This is the rear half of the case of a three-pole 250 A, 480 V breaker, which holds its working parts and parts the poles while arcs of up to an estimated 56 kA burn inside. From the handle's pivot line, the centre pole and the mounting plane, with poles at 46 mm pitch, it meets the front half at Z 52 and takes a crossbar with 14 mm journals at X 20, Z 20; arc chutes 35 mm wide from X −74 to −47, on feet that run on to X −28; line straps 28 mm wide, with 35 mm wide loops under those feet from X −70 to −28, that must touch the supply straps at Z 0 round X −93, beside their 0.3 mm epoxy; and load lugs 28 mm square at X 132, from Z 9 to 44, for 19 mm cables. It also takes the mechanism's frame, 32.8 mm wide, which stands on Z 4 from X −16 to 31 and carries a 5 mm latch shaft at X 48, Z 67; load straps 22 mm wide from X 50 into the lugs, from Z 14 to 19; and a current sensor 128.6 mm wide from X 62 to 84, down to Z 4. Four 4.2 mm tapping screws at X −93 and 110, Y ±23, hold the front half. At the line end, X −105, a barrier between two breakers reaches 2.5 mm into the case with 2.5 mm thick fins at Y ±23 and ±68.4. Two M5 mounting screws pass at X 132, Y ±23, and need 13 mm of creepage to the lugs; rows are 139.7 mm high, parts go in from the front, and 10,000 cases are built a year.

The case must insulate, stand heat and hold many parts in line, so I press it from glass polyester. At 10,000 a year the mould pays.

Every pocket that takes a part opens toward the joint. Even the crossbar's bearings are open slots with a round floor, so the bar drops in with the rest and the mould needs no slides. The pockets for chutes and line straps have 1.2 mm of room a side at the mouth, and the 1 degree draft takes up most of it at the floor.

Walls 8.6 mm thick at the joint part the arc chambers, with grooves for tongues of the front half. Round the crossbar the outside walls are 3.5 mm. The thick blocks between terminals are cored from the back.

The line straps reach the supply through openings in the floor, and the back is relieved by 0.5 mm there, so that the epoxy doesn't lift the case. The lugs end 8 mm under the joint. With 5 mm across to the mounting hole, that makes the 13 mm of creepage.

CAD program (CadQuery, mm):

```python
"""Large base."""

from math import radians, tan
import cadquery as cq

UNIT = 1.375 * 25.4  # mounting unit X
BARRIER_WALL = 2.5
LEAST_DRAFT = 0.6
FIN_TONGUE = 2.5
DRAFT, WALL, FLOOR_Z, PARTING_Z = 1, 3.5, 4, 52
POCKET_R = 1.5
LAP_H, LAP_W, LAP_PLAY, TONGUE_W = 3, 1.6, 0.2, 2.6  # the cover's skirts and tongues
CASE_PILOT = (3.7, 23)
LOOSE_PLAY = 0.3
COAT_RELIEF = 0.5  # over the branch straps' epoxy
LINE_END = -105
TERMINAL_X = -93
CHAMBER_X = -80
CHUTE_X, BAY_X, SENSOR_X = (-74, -47), (-41, 58), (62, 84)
BAY_W = 36
POLE_WALL_Y = 20.5
MOUTH, STRAP_MOUTH = 0.9, 1.2  # room round a part at the mouth of its pocket, which the draft takes up at the floor
LINE_T, LOAD_T, LOAD_Z, LOAD_START, LUG_FLOOR_Z = 4, 5, 14, 50, 9
LOOP_X = (-70, -28)
CHUTE_Z = FLOOR_Z + LINE_T
CHUTE_FOOT = 2.5
CROSSBAR_AT = (20, 20)
JOURNAL_D = 14
SILL_X = (-23.5, -16.5)
HEEL_Y = (-11.5, -5.9)
MECH_T = 1.5
MECH_W = 32.8
MECH_FOOT = (-16, 31)
LATCH_AT = (48, 67)
LATCH_D = 5

UNITS = 4  # row height in mounting units
WIDTH, PITCH = 138, 46
SHOULDER_END, LOAD_END = 104, 151
STRAP_W = 28
CHANNEL_W = 30.4  # round the line terminal and its two vents
CHUTE_W = 35
LOAD_W = 22
LUG = (28, 28, 19)  # length, width, cable bore
MOUNT_D = 5  # thread of the mounting screws

POLES = (-PITCH, 0, PITCH)
WALLS = (-PITCH / 2, PITCH / 2)
FIN_END = (UNITS * UNIT - BARRIER_WALL) / 2 - LAP_PLAY
FINS = (-FIN_END, *WALLS, FIN_END)
LUG_X = LOAD_END - 5 - LUG[0] / 2
CASE_SCREWS = [(x, y) for x in (TERMINAL_X, SHOULDER_END + 6) for y in WALLS]


def mean(pair):
    return (pair[0] + pair[1]) / 2


def span(pair):
    return pair[1] - pair[0]


def about(middle, length):
    return middle - length / 2, middle + length / 2


def widened(pair, by):
    return pair[0] - by, pair[1] + by


def drafted(x, width, z, ys=(0,), radius=0, draft=DRAFT):
    """Moulded blocks or pockets from x[0] to x[1], full size at z[0] and narrowing toward z[1]."""
    block = cq.Workplane("XY").rect(span(x), width).extrude(abs(span(z)), taper=draft)
    if radius:
        block = block.edges("not #Z").fillet(radius)
    if span(z) < 0:
        block = block.rotate((0, 0, 0), (1, 0, 0), 180)
    solid = block.translate((mean(x), 0, z[0])).val()
    return cq.Workplane("XY").pushPoints([(0, y) for y in ys]).eachpoint(lambda at: solid.moved(at))


def flared(x, width, z, ys):
    """Moulded slots from x[0] to x[1], of that size at z[0] and widening toward z[1]."""
    flare = abs(span(z)) * tan(radians(LEAST_DRAFT))
    return drafted(widened(x, flare), width + 2 * flare, z[::-1], ys, draft=LEAST_DRAFT)


def posts(spots, d, z, draft):
    """Round bosses or holes along Z, d across at z[0]."""
    far = d - 2 * abs(span(z)) * tan(radians(draft))
    cone = cq.Solid.makeCone(d / 2, far / 2, abs(span(z)), cq.Vector(0, 0, z[0]), cq.Vector(0, 0, span(z)))
    return cq.Workplane("XY").pushPoints(spots).eachpoint(lambda at: cone.moved(at))


def case_block():
    """The outside of the base, from its parting to the back, with grooves for the barrier's fins."""
    z = (PARTING_Z, 0)
    return drafted((LINE_END, LOAD_END), WIDTH, z, radius=2.5).cut(
        flared(about(LINE_END, 2 * (FIN_TONGUE + LOOSE_PLAY)), BARRIER_WALL + LAP_PLAY, z, FINS)
    )


def bays(body):
    """The rooms of arc chutes, mechanism and outer poles, cut from the parting."""
    outer = (POLE_WALL_Y, WIDTH / 2 - WALL)
    return (
        body
        .cut(drafted(widened((CHUTE_X[0], LOOP_X[1]), MOUTH), CHUTE_W + 2 * STRAP_MOUTH, (PARTING_Z, FLOOR_Z), POLES, POCKET_R))
        .cut(drafted(BAY_X, BAY_W, (PARTING_Z, 2 * FLOOR_Z), radius=POCKET_R))
        .cut(drafted(BAY_X, span(outer), (PARTING_Z, FLOOR_Z + MECH_T), (-mean(outer), mean(outer)), POCKET_R))
    )


def laps(body):
    """Seats for the cover's skirts along the sides and its tongues between the arc chambers, which locate it and keep arc gas in."""
    z = (PARTING_Z, PARTING_Z - LAP_H - LAP_PLAY)
    side = (WIDTH - LAP_W) / 2
    return (
        body
        .cut(drafted(widened((TERMINAL_X, LUG_X), 5 * LAP_PLAY), LAP_W + LAP_PLAY, z, (-side, side)))
        .cut(drafted(widened((CHAMBER_X + 2, CHUTE_X[1] - 2), 5 * LAP_PLAY), TONGUE_W + 2 * LAP_PLAY, z, WALLS))
    )


def line_strap_seats(body):
    """An opening for each terminal in the floor of its channel, a rib behind its loop, and a relief in the back."""
    opening = STRAP_W + 2 * STRAP_MOUTH
    return (
        body
        .cut(drafted((LINE_END - 2, LOOP_X[0]), opening, (PARTING_Z, -1), POLES))
        .cut(drafted((LINE_END - 2, LOOP_X[0]), CHANNEL_W, (PARTING_Z, FLOOR_Z), POLES))
        .union(drafted((LOOP_X[1] + LAP_PLAY, LOOP_X[1] + 3), STRAP_W, (FLOOR_Z, CHUTE_Z + CHUTE_FOOT), POLES))
        .cut(drafted((LINE_END - 2, BAY_X[0]), opening, (0, COAT_RELIEF), POLES))
    )


def mechanism_seat(body):
    """The frame's recess, a trough for carrier and contact spring, the crossbar's bearings, and two tongues that close the cover's pole walls under the latch's shaft."""
    (x, z), r, through, wall = CROSSBAR_AT, JOURNAL_D / 2 + 0.15, 2 * POLE_WALL_Y + 4, (BAY_W / 2, POLE_WALL_Y)
    flare = r + (PARTING_Z - z) * tan(radians(DRAFT))
    bearing = cq.Workplane("XZ").moveTo(x, z).circle(r).extrude(through / 2, both=True)
    entry = (
        cq.Workplane("XZ")
        .polyline([(x - r, z), (x + r, z), (x + flare, PARTING_Z), (x - flare, PARTING_Z)])
        .close()
        .extrude(through / 2, both=True)
    )
    tongue_z = (PARTING_Z, LATCH_AT[1] - LATCH_D / 2 - LOOSE_PLAY)
    return (
        body
        .cut(drafted(widened(MECH_FOOT, 0.15), MECH_W + 0.3, (2 * FLOOR_Z, FLOOR_Z)))
        .cut(drafted((SILL_X[0] - 1.3, LOAD_START - 3), 2 - 2 * HEEL_Y[0], (2 * FLOOR_Z, FLOOR_Z + MECH_T)))
        .cut(bearing)
        .cut(entry)
        .union(drafted(about(LATCH_AT[0], LATCH_D + 1), span(wall), tongue_z, (-mean(wall), mean(wall))))
    )


def trip_unit_seats(body):
    """Stools and channels for the load straps, pockets for sensor and lugs, and the cables' mouths."""
    (lug_l, lug_w, bore), strap_top = LUG, LOAD_Z + LOAD_T
    return (
        body
        .union(drafted((LOAD_START - 3, BAY_X[1] + 1), LOAD_W, (FLOOR_Z, strap_top), POLES))
        .cut(drafted((LOAD_START - 0.75, LUG_X), LOAD_W + 1.6, (PARTING_Z, LOAD_Z), POLES))
        .cut(drafted(widened(SENSOR_X, MOUTH + LOOSE_PLAY), WIDTH - 2 * WALL, (PARTING_Z, FLOOR_Z), radius=POCKET_R))
        .cut(drafted(widened(about(LUG_X, lug_l), MOUTH), lug_w + 2 * MOUTH, (PARTING_Z, LUG_FLOOR_Z), POLES, POCKET_R))
        .cut(drafted((LUG_X, LOAD_END + 2), bore + 2, (PARTING_Z, strap_top - 1), POLES))
        .cut(drafted((SENSOR_X[1] + 5, SHOULDER_END), CHUTE_W + 2, (PARTING_Z, FLOOR_Z), POLES, POCKET_R))
    )


def back_cores(body):
    """The thick walls between the terminals are cored from the back, clear of the screws."""
    line_core, load_core = (PITCH - w - 9 for w in (STRAP_W, LUG[1]))
    line = [((LINE_END + 6, TERMINAL_X + 1), line_core, PARTING_Z - CASE_PILOT[1]), ((TERMINAL_X + 5, CHAMBER_X + 2), line_core, PARTING_Z - LAP_H)]
    load = [((SHOULDER_END + 4, LUG_X - 6), load_core, PARTING_Z - CASE_PILOT[1]), ((LUG_X + 6, LOAD_END - 4), load_core, PARTING_Z)]
    for x, width, top in load + line:
        body = body.cut(drafted(x, width, (0, top - WALL), WALLS, POCKET_R))
    return body


base = case_block()
base = bays(base)
base = laps(base)
base = line_strap_seats(base)
base = mechanism_seat(base)
base = trip_unit_seats(base)
base = back_cores(base)
base = base.cut(posts(CASE_SCREWS, CASE_PILOT[0], (PARTING_Z, PARTING_Z - CASE_PILOT[1]), LEAST_DRAFT))
for end in (0, PARTING_Z):
    base = base.cut(posts([(LUG_X, y) for y in WALLS], MOUNT_D + 0.5, (PARTING_Z / 2, end), -LEAST_DRAFT))

result = base
```
